Lowering a unit of a stacked home battery closes a blind connector. This part holds the pins in the unit's floor. Millimetres, from the connector's middle and the stacking plane.

- Pins: earth at -36 along, live at -12 and 12; 6 across, down to -1. Live metal starts at 4, below it is plastic. Collar 12 x 1.5, its top at 21; above it a knurled body, 10 across. Mating pushes the pins up, and M5 screws twist them.
- Signal insert: 12 square, at 36; it snaps in from below, with barbs at 23.5. A collar 13.5 square and 1 thick, its top at 20.5, takes its mating force.
- Socket towers, up to 19: 12.8 across at the foot and 10.6 at the tip round each pin, 16 square round the insert; up to 1 off centre.
- Floor: top at 2.2, window 24 x 98; on it a seal 34 x 136, 2 thick; screws from below at ±60.
- A 12 mm test finger must reach nothing live.
- Rain stays out; V0; 60,000 a year.

A finger must not reach the pins, yet the socket's towers must. So each pin stands in a shroud with a 13.2 mm bore, which leaves a ring (13.2 - 6) / 2 = 3.6 mm wide. The tower fits with about 0.2 mm all round. The mouth opens to 13.8 mm, so a 10.6 mm tip is caught up to 1.6 mm off centre.

The shrouds hang from the roof of a cup, 0.5 mm above the towers' tops, and end level with the pins at -1.

Mating pushes each pin's collar against a step at 21. Above it, a bore of 9.94 mm grips the 10 mm knurl against the screw's torque. Glass-filled PBT is stiff enough for that press fit, and is V0 in a flame-retardant grade, which must be ordered: plain grades are not.

A 2.5 mm flange covers the seal. Its two screw bosses hold M4 inserts in blind holes, closed by 2 mm of plastic, so no water passes along the threads. The signal insert has a square window with a boss for its barbs.

The part in CadQuery (millimetres):

```python
"""Plug housing. A cup, open downward, with a shroud round each pin: it takes a tower of the socket, and is too narrow for a finger."""

import cadquery as cq


def spaced(count, pitch):
    return [(k - (count - 1) / 2) * pitch for k in range(count)]


DRAFT = 1
ROOT_R = 0.6
SHEET = 1.2
FLOOR_Z = 1
FLOOR_TOP = FLOOR_Z + SHEET
EARTH_Y, RETURN_Y, SERIES_Y, SIGNAL_Y = spaced(4, 24)
NOSE = (22, 96, 6)
NOSE_TOP = 19
NOSE_WALL = 2
ENTRY_LEAD = 0.6
SHROUD_D, SHROUD_BORE, SHROUD_MOUTH = 16.6, 13.2, -1
STACK_FLANGE, STACK_FLANGE_T, STACK_SEAL_T = (34, 136, 6), 2.5, 2
STACK_SCREWS = [(0, y) for y in spaced(2, 120)]
INSERT_BOSS = 10
INSERT_HOLE = (5, 7.5)
PLUG_SEAT = FLOOR_TOP + STACK_SEAL_T
PLUG_ROOF = NOSE_TOP + 0.5
PLUG_TOP = 30
CONTACT_BODY = 10
CONTACT_PRESS = 0.06
CONTACT_TUBE = 14
COLLAR_T = 1.5
KNURL_L = 6
SIGNAL_BLOCK = 12
SIGNAL_COLLAR = (13.5, 13.5, 1)
SIGNAL_COLLAR_T = 1
PLUG_BOSS = 23.5


def grown(size, by):
    """A rounded rectangle's width, height and radius, larger by so much all round."""
    return size[0] + 2 * by, size[1] + 2 * by, max(size[2] + by, 0.5)


def plate(z, w, h, r, y=0):
    outline = cq.Sketch().rect(w, h).vertices().fillet(r)
    return cq.Workplane("XY", origin=(0, y, z)).placeSketch(outline)


def discs(z, d, at):
    return cq.Workplane("XY", origin=(0, 0, z)).pushPoints(at).circle(d / 2)


def hollow(sketch, depth, draft, r):
    """What a mould's core leaves free: drafted, with a radius round its floor."""
    return sketch.extrude(depth, taper=draft).faces(">Z").edges().fillet(r)


def feet(piece, z):
    """The edges round the ribs and bosses that stand on a piece's faces at this height."""
    floors = piece.faces("|Z").filter(lambda face: abs(face.Center().z - z) < 1e-4).vals()
    return [edge for floor in floors for wire in floor.innerWires() for edge in wire.Edges()]


CONTACTS = [(0, EARTH_Y), (0, RETURN_Y), (0, SERIES_Y)]

cup, roof, (hole, depth) = grown(NOSE, 0.4), PLUG_ROOF + STACK_FLANGE_T, INSERT_HOLE

housing = (
    plate(PLUG_SEAT, *STACK_FLANGE).extrude(STACK_FLANGE_T)
    .union(plate(PLUG_SEAT, *grown(cup, NOSE_WALL)).extrude(roof - PLUG_SEAT, taper=DRAFT))
    .union(discs(roof, CONTACT_TUBE, CONTACTS).extrude(PLUG_TOP - roof, taper=DRAFT))
    .union(
        plate(roof, *grown((SIGNAL_BLOCK, SIGNAL_BLOCK, 0), NOSE_WALL), y=SIGNAL_Y)
        .extrude(PLUG_BOSS - roof, taper=DRAFT)
    )
    .union(discs(PLUG_SEAT, INSERT_BOSS, STACK_SCREWS).extrude(depth + NOSE_WALL, taper=DRAFT))
)
housing = housing.newObject(feet(housing, roof) + feet(housing, PLUG_SEAT + STACK_FLANGE_T)).fillet(ROOT_R)

housing = (
    housing
    .cut(hollow(plate(PLUG_SEAT, *cup), PLUG_ROOF - PLUG_SEAT, DRAFT, ROOT_R))
    .union(discs(PLUG_ROOF, SHROUD_D, CONTACTS).extrude(SHROUD_MOUTH - PLUG_ROOF, taper=DRAFT / 2))
)
housing = housing.newObject(feet(housing, PLUG_ROOF)).fillet(ROOT_R)

result = (
    housing
    .cut(discs(SHROUD_MOUTH, SHROUD_BORE, CONTACTS).extrude(PLUG_ROOF + COLLAR_T - SHROUD_MOUTH, taper=DRAFT / 2))
    .cut(discs(SHROUD_MOUTH, SHROUD_BORE + ENTRY_LEAD, CONTACTS).extrude(ENTRY_LEAD, taper=30))
    .cut(discs(PLUG_SEAT, hole, STACK_SCREWS).extrude(depth))
    .cut(discs(PLUG_ROOF + COLLAR_T, CONTACT_BODY - CONTACT_PRESS, CONTACTS).extrude(KNURL_L))
    .cut(discs(PLUG_ROOF + COLLAR_T + KNURL_L, CONTACT_BODY + 0.2, CONTACTS).extrude(KNURL_L, taper=-DRAFT))
    .cut(plate(PLUG_ROOF, SIGNAL_BLOCK + 0.1, SIGNAL_BLOCK + 0.1, ROOT_R, y=SIGNAL_Y).extrude(PLUG_TOP))
    .cut(plate(PLUG_ROOF, *grown(SIGNAL_COLLAR, 0.2), y=SIGNAL_Y).extrude(SIGNAL_COLLAR_T, taper=DRAFT))
)
```
